One of two side plates of a breaker's spring drive. Places are (y back, z up) from the cabinet's front and floor; the inner face is x = 0.

- Bearings: Ø26 at (173, 1040) and (125, 975), Ø16 at (96.1, 1121.2), Ø18 at (97.6, 899.8)
- Spring anchor Ø20: (374.2, 908.2)
- M8 spacers: (75, 820), (204.8, 1136.4), (262.9, 1007.8)
- A crossbar, 50 high, passes through at z 1040, sweeping y 280 to 321
- Carrier plate at y 426: M10 studs 41 outboard, z 975 and 1105
- Front plate at y 47: M4, z 850 and 1160
- Slides: M5 at (138, 1120), (138, 1180); Ø8 pins at (65, 858), (133, 1067.2)
- Switch: M3 at (134, 902.4), (116, 912.4)
- Circuit board: M3 standoffs, ±54 by ±34 about (305, 955)

The closed breaker pulls the plate forward with 4.1 kN. The finished drive is hoisted in as one with the carrier plate and the breaker's three poles behind it. 200 a year.

All shafts must stay in line, so every seat belongs in one plate. I cut it from 8 mm S235 and bend its rear edge outward into a foot 190 mm high, which spares a welded bracket.

The foot takes the pull. From the nut's washer to the plate's middle is 25.5 mm, so it bends with 4,060 × 25.5 / (190 × 8² / 6) = 51 MPa.

The laser cuts the outline and the crossbar's window, 47 x 56, which leaves 3 mm round the moving bar. Bearing seats are reamed after bending, because a laser edge is too rough for a press fit. The Ø26 seats are 25.96 mm.

Front-plate screws go into the plate's edge, 12 mm deep; 8 mm of thickness leaves 2 mm beside an M4 thread. A 20 mm hole near the top takes the sling. It lies far back, at (365, 1115), because the poles hang behind the carrier plate. The drive alone would tip nose down on it, so it must not be slung there without them.

CAD program (build123d, mm):

```python
"""Left cheek."""

import math
from functools import cache
from build123d import *

BACK = (0, 1, 0)
SIDES = (-1, 1)
CUT = Mode.SUBTRACT


def polar(radius, angle, centre=(0, 0)):
    return centre[0] + radius * math.cos(math.radians(angle)), centre[1] + radius * math.sin(math.radians(angle))


def swung(point, angle, centre=(0, 0)):
    """A point of a lever, turned by angle and set on its pivot."""
    return polar(point[1], angle + 90, polar(point[0], angle, centre))


CLINCH_HOLE = 8.7
STANDOFF = {3: 4.2, 4: 7.1, 6: CLINCH_HOLE}
COARSE_PITCH = {3: 0.5, 4: 0.7, 5: 0.8, 6: 1, 8: 1.25, 10: 1.5, 12: 1.75, 16: 2}
BUSH_SEAT = 18
DRILL_POINT = 0.3  # the height of a 118 degree point, in diameters
TANK_Y0 = 450
FLANGE = 12
SLING_HOLE = 20
PLATE_FRONT = TANK_Y0 - 2 * FLANGE
POLE_Z = 1040
STUD_HOLE = {10: 12, 12: 14}
LIMIT_SCREWS = [(-9, -5), (9, 5)]
LIMIT_REACH = 15
LIMIT_PRESS = 2.4
CHEEK_X, CHEEK_T, CHEEK_Y, CHEEK_Z, CHEEK_SEAT, CHEEK_SLING = 44, 8, 47, (795, 1200), 25.96, (365, 1115)
CHEEK_STUDS = [(s * 85, t * 65) for s in SIDES for t in SIDES]
BUTTON_PLATE_SCREW_Z = (850, 1160)
MAIN_AT = (173, POLE_Z)
CAM_AT = (125, 975)
MAIN_SWING = 38
LATCH_ARM = 50
LATCH_ANGLE = 70
LATCH_L = 100
LATCH_ROLLER_AT = polar(LATCH_ARM, LATCH_ANGLE, MAIN_AT)
TRIP_AT = polar(LATCH_L, LATCH_ANGLE + 90, LATCH_ROLLER_AT)
LATCH_BACK = 23
LATCH_LIFT = 11
SPACER_D = 18
SPACERS = [(75, 820), swung((LATCH_L + 5, LATCH_BACK + SPACER_D / 2), LATCH_ANGLE - 90 + LATCH_LIFT, TRIP_AT)]  # the upper one stops the trip latch
DAMPER_NOSE = 17
DAMPED_WAY = 11.5
DAMPER_ANGLE = -51
DAMPER_AT = polar(4 + DAMPER_NOSE - DAMPED_WAY, DAMPER_ANGLE, polar(LATCH_ARM, LATCH_ANGLE - MAIN_SWING, MAIN_AT))
DAMPER_BAR_AT = polar(66, DAMPER_ANGLE, DAMPER_AT)
CHEEK_BOLTS = [*SPACERS, DAMPER_BAR_AT]
CROSSBAR_Y = 295
CROSSBAR_T = 25
CROSSBAR_H = 50
WHEEL_MODULE = 2
WHEEL_TEETH = 60
PINION_TEETH = 20
MOTOR_ANGLE = -110
MOTOR_AT = polar(WHEEL_MODULE * (WHEEL_TEETH + PINION_TEETH) / 2, MOTOR_ANGLE, CAM_AT)
SPRING_ANGLE = -15
ANCHOR_AT = polar(258, SPRING_ANGLE, CAM_AT)
ANCHOR_D = 20
PAWL_SEAT = 8
TRIP_BEARING_SEAT = 15.96
CHEEK_THREAD = 12
INTERLOCK_GUIDES = [(138, 1120), (138, 1180)]
TRIP_PEG = (9, -54)  # from the trip latch's pivot
TRIP_LOCK_GUIDES = [(65, 858), (133, TRIP_AT[1] + TRIP_PEG[1])]
CUT_OFF_D = 110
CUT_OFF_AT = (CAM_AT[0], CAM_AT[1] - CUT_OFF_D / 2 - LIMIT_REACH + LIMIT_PRESS)
BOARD_AT = (305, 955)
BOARD_SCREWS = [(s * 54, t * 34) for s in SIDES for t in SIDES]


def prism(sketch, z0, z1, plane=Plane.XY, mode=Mode.ADD):
    """A sketch extruded from z0 to z1 along the plane's normal."""
    extrude(plane.offset(z0) * sketch, amount=z1 - z0, dir=plane.z_dir, mode=mode)


def circles(d, points=((0, 0),)):
    with BuildSketch() as sketch:
        with Locations(*points):
            Circle(d / 2)
    return sketch.sketch


def rectangles(w, h, r=0, points=((0, 0),), turn=0):
    with BuildSketch() as sketch:
        with Locations(*points):
            if r:
                RectangleRounded(w, h, r, rotation=turn)
            else:
                Rectangle(w, h, rotation=turn)
    return sketch.sketch


def outline(*corners):
    """A polygon of (u, v), or (u, v, radius) where the corner is round."""
    with BuildSketch() as sketch:
        with BuildLine():
            Polyline(*[c[:2] for c in corners], close=True)
        make_face()
        for u, v, radius in (c for c in corners if any(c[2:])):
            fillet(sketch.vertices().sort_by_distance((u, v, 0))[0], radius)
    return sketch.sketch


def folded(line, t, r=None):
    """The section of a sheet t thick, bent along this centre line with the inside radius r."""
    r, points = r or t, [Vector(*p) for p in line]
    ways = [(b - a).normalized() for a, b in zip(points, points[1:])]
    faces = {1: [], -1: []}
    for point, before, after in zip(points, ways[:1] + ways, ways + ways[-1:]):
        mitre = Vector(-before.Y - after.Y, before.X + after.X) * (t / 2 / (1 + before.dot(after)))
        bend = before.cross(after).Z
        for side, corners in faces.items():
            corner = point + mitre * side
            corners.append((corner.X, corner.Y, r if bend * side > 0 else r + t) if abs(bend) > 1e-9 else (corner.X, corner.Y))
    return outline(*faces[-1], *faces[1][::-1])


def holes(d, z0, z1, points=((0, 0),), plane=Plane.XY):
    prism(circles(d, points), z0, z1, plane, CUT)


def core_size(d, pitch=None):
    """The tap drill, to the next tenth."""
    return round(d - (pitch or COARSE_PITCH[d]), 1)


def blind_hole(at, way, *lengths):
    """Drilled from a point along a way: (diameter, depth) for each step, and the drill's point under the last."""
    corners, depth = [(0, 0)], 0
    for d, end in lengths:
        corners, depth = corners + [(d / 2, depth), (d / 2, end)], end
    section = Plane(at, z_dir=way).location * (Plane.XZ * outline(*corners, (0, depth + DRILL_POINT * d)))
    revolve(section, Axis(at, way), mode=CUT)


def blind_thread(d, depth, at, way, pitch=None):
    """Tapped so deep, and drilled two pitches deeper."""
    blind_hole(at, way, (d, depth), (core_size(d, pitch), depth + 2 * (pitch or COARSE_PITCH[d])))


def moved_by(points, u, v):
    return [(a + u, b + v) for a, b in points]


def cheek(side, cam_seat):
    """A side plate of the drive, in the panel's y and z, with a foot bent outward. Its inner face is x = 0."""
    low, high, bend = POLE_Z - 95, POLE_Z + 95, PLATE_FRONT - 30
    x0, x1 = sorted((0, side * CHEEK_T))
    prism(outline((CHEEK_Y, CHEEK_Z[0]), (200, CHEEK_Z[0], 30), (bend + 6, 880, 15), (bend + 6, low), (bend, low), (bend, high), (250, CHEEK_Z[1], 30), (CHEEK_Y, CHEEK_Z[1])), x0, x1, Plane.YZ)
    prism(folded([(side * CHEEK_T / 2, bend), (side * CHEEK_T / 2, PLATE_FRONT - CHEEK_T / 2), (side * 60, PLATE_FRONT - CHEEK_T / 2)], CHEEK_T, 10), low, high)
    holes(STUD_HOLE[10], -PLATE_FRONT, CHEEK_T - PLATE_FRONT, [(x - side * CHEEK_X, POLE_Z + z) for x, z in CHEEK_STUDS if x * side > 0], Plane.XZ)
    prism(rectangles(CROSSBAR_T + 22, CROSSBAR_H + 6, 3, [(CROSSBAR_Y + CROSSBAR_T / 2 - 7, POLE_Z)]), x0, x1, Plane.YZ, CUT)
    for d, points in ((CHEEK_SEAT, [MAIN_AT]), (cam_seat, [CAM_AT]), (TRIP_BEARING_SEAT, [TRIP_AT]), (9, CHEEK_BOLTS), (ANCHOR_D, [ANCHOR_AT]), (SLING_HOLE, [CHEEK_SLING])):
        holes(d, x0, x1, points, Plane.YZ)
    for z in BUTTON_PLATE_SCREW_Z:
        blind_thread(4, CHEEK_THREAD, (side * CHEEK_T / 2, CHEEK_Y, z), BACK)


@cache
def make_left_cheek():
    cut_off_screws = [(CUT_OFF_AT[0] - u, CUT_OFF_AT[1] + v) for u, v in LIMIT_SCREWS]
    with BuildPart() as side:
        cheek(-1, CHEEK_SEAT)
        for d, points in ((BUSH_SEAT, [MOTOR_AT]), (PAWL_SEAT, TRIP_LOCK_GUIDES), (5.5, INTERLOCK_GUIDES), (3, cut_off_screws), (STANDOFF[3], moved_by(BOARD_SCREWS, *BOARD_AT))):
            holes(d, -CHEEK_T, 0, points, Plane.YZ)
    return side.part


result = make_left_cheek()
```
